Everything in a small robot gripper is mounted on this upright piece: two claws in front, their servo through it, and the hanger that carries the whole gripper. Datum: midway between the claw pivots, heights upward.

- Claw pivots: M4 bolts 15.5 mm apart. The claws reach down, with jaws from 29 mm below the pivots.
- Micro servo: case 22.2 x 11.8 mm lying across, centred 16 mm up; two M2 screws 27.8 mm apart.
- Hanger: a horizontal plate, 3 mm thick, whose 12.5 mm wide tab enters from behind at 31.5 mm up.
- Two M3 studs, 25.6 mm apart and 26.5 mm up, hold a backing plate that traps the hanger.
- The servo pushes its linkage with up to 12 N; the gripper lifts 50 g.
- It hangs from a long arm, so it should be light.
- Annual need: 300.

At 12 N nothing here is highly stressed, so 3 mm acrylic does, laser-cut in one pass with every hole in its true place. That matters most for the pivots, whose distance sets how the claws mesh.

The width is 36 mm, which leaves 3 mm of plastic outside the servo's screw slots. The top edge is at 35.5 mm, 2.4 mm above the hanger's slot. The lower end is a half circle that stops 10 mm below the pivots, well above the jaws, with at least 4.7 mm left outside each pivot hole.

The servo's window has 0.4 mm of play, and its screw slots open into it. The hanger's slot is 3.15 mm high, cut to the sheet as measured, so the gripper doesn't rock. The studs get close 3.2 mm holes and the pivots 4.2 mm.

The model, in CadQuery:

```python
"""Gripper front, lying on its back: heights run along y, and the claws' side is at z = 3."""

import cadquery as cq

THIN = 3
M2_HOLE = 2.2
M3_CLOSE = 3.2
M4_HOLE = 4.2
WINDOW_PLAY = 0.4
SLOT_PLAY, TAB_LEAD_IN = 0.15, 0.6  # the hanger's slot is cut to the sheet as measured
MICRO_L = 22.2
MICRO_W = 11.8
MICRO_HOLES = 27.8
CLAW_SPAN = 15.5
GRIP_W, GRIP_TOP, GRIP_BOTTOM, GRIP_SERVO_Z, GRIP_POST_Z, GRIP_SLOT_Z, GRIP_POSTS = 36, 35.5, -10, 16, 26.5, 31.5, 25.6
MOUNT_TAB = 12.5


def micro_window():
    """Window for a micro servo, with open slots for its screws, about the middle of its case."""
    screws = cq.Workplane("XY").slot2D(MICRO_HOLES + M2_HOLE, M2_HOLE).extrude(THIN)
    return cq.Workplane("XY").rect(MICRO_L + WINDOW_PLAY, MICRO_W + WINDOW_PLAY).extrude(THIN).union(screws)


def gripper_head():
    """The slot for the mount's tab and the holes for the standoffs, alike in both gripper plates."""
    slot_h = THIN + SLOT_PLAY
    return (
        cq.Workplane("XY")
        .center(0, GRIP_SLOT_Z)
        .slot2D(MOUNT_TAB - TAB_LEAD_IN + slot_h, slot_h)
        .extrude(THIN)
        .center(0, GRIP_POST_Z - GRIP_SLOT_Z)
        .pushPoints([(-GRIP_POSTS / 2, 0), (GRIP_POSTS / 2, 0)])
        .circle(M3_CLOSE / 2)
        .extrude(THIN)
    )


half, centre = GRIP_W / 2, GRIP_BOTTOM + GRIP_W / 2
plate = (
    cq.Workplane("XY")
    .moveTo(half, centre)
    .lineTo(half, GRIP_TOP)
    .lineTo(-half, GRIP_TOP)
    .lineTo(-half, centre)
    .threePointArc((0, GRIP_BOTTOM), (half, centre))
    .close()
    .extrude(THIN)
    .edges("|Z and >Y")
    .fillet(4)
    .cut(gripper_head())
    .cut(micro_window().translate((0, GRIP_SERVO_Z, 0)))
)
claw_holes = (
    cq.Workplane("XY")
    .pushPoints([(-CLAW_SPAN / 2, 0), (CLAW_SPAN / 2, 0)])
    .circle(M4_HOLE / 2)
    .extrude(THIN)
)

result = plate.cut(claw_holes)
```
